- Rolls a drone: control surface at the rear of the right wing, turning 20 degrees up and 12 down.
- Datum: y outward, x forward, z up from the chord plane. The hinge line starts at x -160, y 33, z 1.4 and runs outward 666 mm, 3.4 degrees forward.
- The wing's spar stands 1.1 mm ahead of the hinge line.
- It continues the wing. y/leading edge/trailing edge: -20/0/-207, 150/3/-196, 370/4/-178, 520/-1/-164, 630/-13/-152, 690/-31/-143, 720/-51/-136, 737/-72/-129; four-digit section, 10% thick, 70% above the chord, plus a wedge that grows evenly to 2.5 mm at the trailing edge.
- Four hinge shanks, 2.5 mm, at 30, 205, 420 and 630 along the hinge, ending 10 mm behind it.
- A horn 2.28 mm thick enters from below at 179, 3 to 20 mm behind the hinge.
- A 4 mm torque tube lies inside from 20 to 500, 14 mm behind the hinge and 0.5 below.
- Air load 13 N, 0.2 N m. Rain.
- 500 a year.

The surface is 663 mm long and only about 43 to 20 mm deep, so it must be light and must not twist between its one horn and the far end. I mould it in foam round the torque tube. The tube carries the horn's torque along most of the span; the outer 164 mm of foam carry their own air load.

The trailing edge is 2.5 mm thick, as thin as moulded foam fills. The tube leaves less: under it lie 1.9 mm of foam at the inner end and 1.2 mm at the outer, and over its outer end only 1.1 mm, 1.4 mm short of that, which may not fill. The aileron is only 6.3 mm deep there, so no place for a 4 mm tube leaves 2.5 mm on both sides. I therefore have each aileron looked over along the tube, above and below, and any gap closed flush with light epoxy filler, which rain doesn't soften, before the aileron is fitted. The front face stands 1.1 mm behind the hinge line. If it were flat to the top, its corner would swing about 1.0 mm ahead of that line at 20 degrees up at the deepest end, only 0.1 mm short of the spar, and moulded foam strays by more than that. So from 1.5 mm above the hinge line the face leans back 12 degrees. Its top corner then lies 2.0 mm behind the line and 5.8 mm above it, and swings 5.8 x sin 20° - 2.0 x cos 20° = 0.1 mm ahead, which leaves about 1.0 mm to the spar. A 1 mm chamfer would open the slit on top as far and leave only 0.4 mm. A first wing must prove the gap of 1.0 mm. Each end stops 1.6 mm short of the wing.

The hinge holes are drilled after moulding, 2.5 mm wide and 11 mm deep from the hinge line, for true alignment. The horn's slot leaves 0.1 mm for glue and reaches the tube's axis. A 2 mm hole below remains from the pin that supports the tube in the mould.

The model, in FreeCAD:

```python
"""Aileron right. Drawn as the left one, with y outward, and mirrored at the end: in the result, outward is -y."""

import math
import FreeCAD as App
import Part
from FreeCAD import Vector

BOND = 0.1  # glue line
WING = [(-20, 0, -207), (150, 3, -196), (370, 4, -178), (520, -1, -164), (630, -13, -152), (690, -31, -143), (720, -51, -136), (737, -72, -129), (746, -96, -122)]  # y, leading edge, trailing edge
THICKNESS = 0.1
UPPER_SHARE = 0.7
EDGE = 2.5  # trailing edges are as thin as moulded foam fills
HINGE_X, HINGE_Y, HINGE_Z, HINGE_SWEEP, AILERON_L, HINGE_GAP, END_GAP = -160, 33, 1.4, 3.4, 666, 1.1, 1.6
AILERON_HINGES = (30, 205, 420, 630)
AILERON_BEVEL, BEVEL_FOOT = 12, 1.5  # from this height over the hinge line the front face leans back, to clear the spar at full travel
AILERON_HORN_Y = 179
TORQUE_X, TORQUE_Z, TORQUE_D, TORQUE_SPAN = -14, -0.5, 4, (20, 500)  # a tube in the aileron takes the horn's torque along the span
HORN_T = 2.28
HORN_FOOT = (-20, -3)
POINT_D = 2.5
POINT_DEEP = 11


def through(rows, x):
    """A table's row at x, on curves that pass through its rows and never overshoot them."""
    k = min(max(sum(r[0] <= x for r in rows) - 1, 0), len(rows) - 2)
    rate = lambda i: [(b - a) / (rows[i + 1][0] - rows[i][0]) for a, b in zip(rows[i][1:], rows[i + 1][1:])]
    slope = lambda i: rate(0) if i == 0 else rate(i - 1) if i == len(rows) - 1 else [2 * p * q / (p + q) if p * q > 0 else 0 for p, q in zip(rate(i - 1), rate(i))]
    h = rows[k + 1][0] - rows[k][0]
    t = (x - rows[k][0]) / h
    return [(1 + 2 * t) * (1 - t) ** 2 * a + t * (1 - t) ** 2 * h * p + t * t * (3 - 2 * t) * b + t * t * (t - 1) * h * q for a, b, p, q in zip(rows[k][1:], rows[k + 1][1:], slope(k), slope(k + 1))]


def steps(a, b, count):
    return [a + (b - a) * k / count for k in range(count + 1)]


def curve(points):
    spline = Part.BSplineCurve()
    spline.interpolate(Points=points, Parameters=[float(k) for k in range(len(points))])
    return spline.toShape()


def slab(x=(-999, 999), y=(-999, 999), z=(-999, 999)):
    (x0, x1), (y0, y1), (z0, z1) = sorted(x), sorted(y), sorted(z)
    return Part.makeBox(x1 - x0, y1 - y0, z1 - z0, Vector(x0, y0, z0))


def placed(shape, place):
    return shape.transformed(place.toMatrix())


def foil(u, chord, share):
    """Height of one side of a four-digit section at u of its chord."""
    return 10 * share * THICKNESS * chord * (0.2969 * math.sqrt(max(u, 0)) - 0.126 * u - 0.3516 * u ** 2 + 0.2843 * u ** 3 - 0.1036 * u ** 4) + EDGE / 2 * u


def wing_height(x, y, up):
    lead, trail = through(WING, y)
    return up * foil((lead - x) / (lead - trail), lead - trail, UPPER_SHARE if up > 0 else 1 - UPPER_SHARE)


HINGE_AT = App.Placement(Vector(HINGE_X, HINGE_Y, HINGE_Z), App.Rotation(Vector(0, 0, 1), -HINGE_SWEEP))  # in the wing: y along the hinge


def horn_pocket():
    """The slot for a horn's foot."""
    y = AILERON_HORN_Y
    return placed(slab((HORN_FOOT[0] - BOND, HORN_FOOT[1] + BOND), (y - HORN_T / 2 - BOND, y + HORN_T / 2 + BOND), (-20, TORQUE_Z)), HINGE_AT)


TORQUE_L = TORQUE_SPAN[1] - TORQUE_SPAN[0]


def torque_tube():
    """Its ends are plugged. Gaps in the thin foam over and under it are closed with epoxy filler."""
    return placed(Part.makeCylinder(TORQUE_D / 2, TORQUE_L, Vector(TORQUE_X, TORQUE_SPAN[0], TORQUE_Z), Vector(0, 1, 0)), HINGE_AT)


def torque_rest():
    """The mould's pin that carries the tube's outer end"""
    return Part.makeCylinder(1, 10, HINGE_AT.multVec(Vector(TORQUE_X, TORQUE_SPAN[1] - 60, TORQUE_Z)) - Vector(0, 0, 11))


def aileron_moulding():
    def section(s):
        front = HINGE_AT.multVec(Vector(-HINGE_GAP, s, 0))
        rear = through(WING, front.y)[1]
        top, bottom = ([Vector(x, front.y, wing_height(x, front.y, up)) for x in steps(front.x + 3, rear, 3)] for up in (1, -1))
        return Part.Wire([curve(top), Part.makeLine(top[-1], bottom[-1]), curve(bottom[::-1]), Part.makeLine(bottom[0], top[0])])

    aileron = Part.makeLoft([section(s) for s in steps(-6, AILERON_L + 6, 12)], True, False, False, 8)
    aileron = aileron.common(placed(slab((-99, -HINGE_GAP), (END_GAP, AILERON_L - END_GAP)), HINGE_AT))
    bevel_at = HINGE_AT * App.Placement(Vector(-HINGE_GAP, 0, BEVEL_FOOT), App.Rotation(Vector(0, 1, 0), -AILERON_BEVEL))
    aileron = aileron.cut(placed(slab((0, 20), z=(0, 20)), bevel_at))
    for tool in (horn_pocket(), torque_tube(), torque_rest()):
        aileron = aileron.cut(tool)
    return aileron


def make_aileron_left():
    aileron = aileron_moulding()
    for s in AILERON_HINGES:
        hole = Part.makeCylinder(POINT_D / 2, POINT_DEEP, Vector(0, s, 0), Vector(-1, 0, 0))
        aileron = aileron.cut(placed(hole, HINGE_AT))
    return aileron


part = make_aileron_left()

result = part.mirror(Vector(0, 0, 0), Vector(0, 1, 0))
Part.show(result)
```
